Four slender upright rods guide a wire cage that travels 1.2 m. They need steadying part of the way up, and the cage must run through whatever steadies them.

Measured from the cage's axis, with x toward the right-hand post:
- rods: 6 mm steel, at radius 141, at 30°, 150°, 210° and 330°; already fixed 496 mm below this level and 332 mm above it
- cage hoops: outer radius 134; guide blocks on the cage reach radius 143 and pass this level
- posts: 30 mm square steel tube, inner faces at x = ±190.5, centred 8 mm in front of the axis
- an energy chain: nearest corner at radius 155; beside the right-hand post it comes within 22 mm in front of the axis
- the cabinet's front panel: flat sheet, inner face 153.5 mm in front of the axis

The cage can push one rod sideways with 20 N, and no rod may bend far enough to meet the hoops. The place is dry and indoors. We need 300 a year.

Left free over 496 + 332 = 828 mm, a 6 mm rod pushed with 20 N at mid-span bends about 4.5 mm even if its ends can't turn, more than the 4 mm between rod and hoops. Held at this level, the longer span bends about 1 mm on the same terms, and 3.8 mm if its welded ends turn freely, which only just clears the hoops. So the part only has to tie the rods to the posts.

It is one flat piece of 4 mm S235, laser-cut, which welds to rods and posts without any bending or machining.

The radii are nearly given. The bore is 288 mm: it touches the rods' outer sides, where the welds go, and passes the guide blocks with 1 mm to spare. The outside is 304 mm, 1.5 mm short of the cabinet's front panel and 3 mm short of the energy chain. That leaves a ring 8 mm wide.

Two arms, 24 mm wide, run out to the posts at ±190.5. Their front edge lies 12 mm from the axis, 10 clear of the chain, and still overlaps each post by 19 mm for the weld.

CAD program (build123d, mm):

```python
"""Guide ring."""

import math
from build123d import *

CABINET = [(-222, 689), (-222, 428), (-114, 325), (114, 325), (222, 428), (222, 689)]
POST = 30
PANEL_T = 1.5
PANEL_X = CABINET[-1][0] - PANEL_T
ROD_D = 6
ROD_R = 141
RING_T = 4
GUIDE_RING_R = 152
UP = (Align.CENTER, Align.CENTER, Align.MIN)


def sin(degrees):
    return math.sin(math.radians(degrees))


def tan(degrees):
    return math.tan(math.radians(degrees))


def radius_of(corner):
    return corner[2] if len(corner) > 2 else 0


def run(points, radii, closed=False):
    """Straights through the points, with an arc in each corner that has a radius."""
    points, edges, stops = [Vector(p) for p in points], [], []
    for k, (p, r) in enumerate(zip(points, radii)):
        if not r:
            stops.append((p, None, p))
            continue
        a, b = (points[k - 1] - p).normalized(), (points[(k + 1) % len(points)] - p).normalized()
        half = a.get_angle(b) / 2
        stops.append((p + a * (r / tan(half)), p + (a + b).normalized() * (r / sin(half) - r), p + b * (r / tan(half))))
    for k, (first, middle, last) in enumerate(stops):
        if middle is not None:
            edges.append(Edge.make_three_point_arc(first, middle, last))
        following = stops[(k + 1) % len(stops)][0]
        if (closed or k + 1 < len(stops)) and (following - last).length > 1e-5:
            edges.append(Edge.make_line(last, following))
    return Wire(edges)


def outline(corners, plane=Plane.XY):
    """The face inside an outline, looking along the plane's normal."""
    face = Face(run([c[:2] for c in corners], [radius_of(c) for c in corners], closed=True))
    return plane * (face if face.normal_at().Z > 0 else -face)


def oblong(a0, a1, b0, b1, r=0):
    return [(a0, b0, r), (a1, b0, r), (a1, b1, r), (a0, b1, r)]


def holes(points, d):
    """Through holes along z."""
    with Locations(*points):
        Hole(d / 2)


def rod(d, z0, z1, mode=Mode.ADD):
    with Locations((0, 0, z0)):
        Cylinder(d / 2, z1 - z0, align=UP, mode=mode)


def block(x0, x1, y0, y1, z0, z1, r=0, mode=Mode.ADD):
    extrude(outline(oblong(x0, x1, y0, y1, r), Plane.XY.offset(z0)), z1 - z0, mode=mode)


def guide_ring():
    rod(2 * GUIDE_RING_R, 0, RING_T)
    block(POST - PANEL_X, PANEL_X - POST, -12, 12, 0, RING_T)


with BuildPart() as ring:
    guide_ring()
    holes([(0, 0)], 2 * ROD_R + ROD_D)

result = ring.part
```
